- After a stator is wound, this part closes one slot and keeps the slot's two coils, which belong to different phases, apart.
- Stack length 74.9 mm; the part goes in along the slot from one end.
- The slot is lined with 0.35 mm film. Its opening between the film's lips is 1.7 mm; behind the tooth tips it widens to about 5 mm. The lined floor lies 21.4 mm from the shaft axis at the middle.
- The coils leave a 1.2 mm gap along the slot's middle plane, and start about 16 mm from the axis.
- Past the stack the coils run straight for 3 mm, then bend away in half rounds of 5.2 to 6.4 mm outer radius.
- Up to 700 V between phases, 155 °C, impregnating resin.
- Nine per motor: 72,000 a year.

Closing a slot and dividing it are two jobs along one constant section, so a T does both. It is drawn in glass-filled PPS, which keeps its stiffness at 155 °C and can be pushed the length of the stack, and it is simply cut to length.

The head is 4.4 mm wide and 0.8 mm thick at its edges. It is far wider than the 1.7 mm opening, so neither it nor a loose wire can reach the rotor. Its front face is a shallow V that lies on the lined backs of the tooth tips.

The blade is 0.8 mm thick in the 1.2 mm gap, leaving 0.2 mm a side to slide, and reaches 21.2 mm from the axis, almost to the floor.

The wedge stands 7 mm out at each end. There the coils have bent at least 1.3 mm away on each side, so the gap between phases has grown to about 3.8 mm.

The model, in CadQuery:

```python
"""Slot wedge. A T-section, pushed in after winding; its head lies on the liner behind the tooth tips."""

import math
import cadquery as cq

SHEET_T = 0.35
SHEETS = 214
STACK_L = SHEETS * SHEET_T
STATOR_ID = 27
TEETH = 9
TOOTH_W = 5
SLOT_IN = 14.8
SLOT_OUT = 20.5
SLOT_MOUTH = 2.4
TIP_H = 0.9
TOOTH_PITCH = 360 / TEETH
LINER_T = 0.35
WEDGE_T, WEDGE_W, WEDGE_END, WEDGE_PAST = 0.8, 4.4, 21.2, 7  # the head shuts the slot, the blade parts its two coils


def tan(degrees):
    return math.tan(math.radians(degrees))


def slot_side():
    """One side of the slot that lies along +x: the edge of its mouth, the roots of tip and tooth, and the middle of its floor."""
    a = math.radians(-TOOTH_PITCH / 2)
    on_tooth = lambda x, y: cq.Vector(x * math.cos(a) - y * math.sin(a), x * math.sin(a) + y * math.cos(a))
    mouth = cq.Vector(STATOR_ID / 2 + TIP_H, -SLOT_MOUTH / 2)
    return [mouth, on_tooth(SLOT_IN, TOOTH_W / 2), on_tooth(SLOT_OUT, TOOTH_W / 2), on_tooth(SLOT_OUT, SLOT_OUT * tan(TOOTH_PITCH / 2))]


mouth, tip = slot_side()[:2]
slope = (tip - mouth).normalized()
on_liner = lambda y: mouth.x + (LINER_T + (y + mouth.y) * slope.x) / -slope.y
back = on_liner(WEDGE_W / 2) + WEDGE_T
side = [(on_liner(WEDGE_W / 2), WEDGE_W / 2), (back, WEDGE_W / 2), (back, WEDGE_T / 2), (WEDGE_END, WEDGE_T / 2)]
wedge = (
    cq.Workplane("XY")
    .workplane(offset=-WEDGE_PAST)
    .polyline([(on_liner(0), 0), *[(x, -y) for x, y in side], *side[::-1]])
    .close()
    .extrude(STACK_L + 2 * WEDGE_PAST)
    .edges("|Z")
    .filter(lambda e: e.Center().x > back - 0.1)
    .fillet(0.3)
)

result = wedge
```
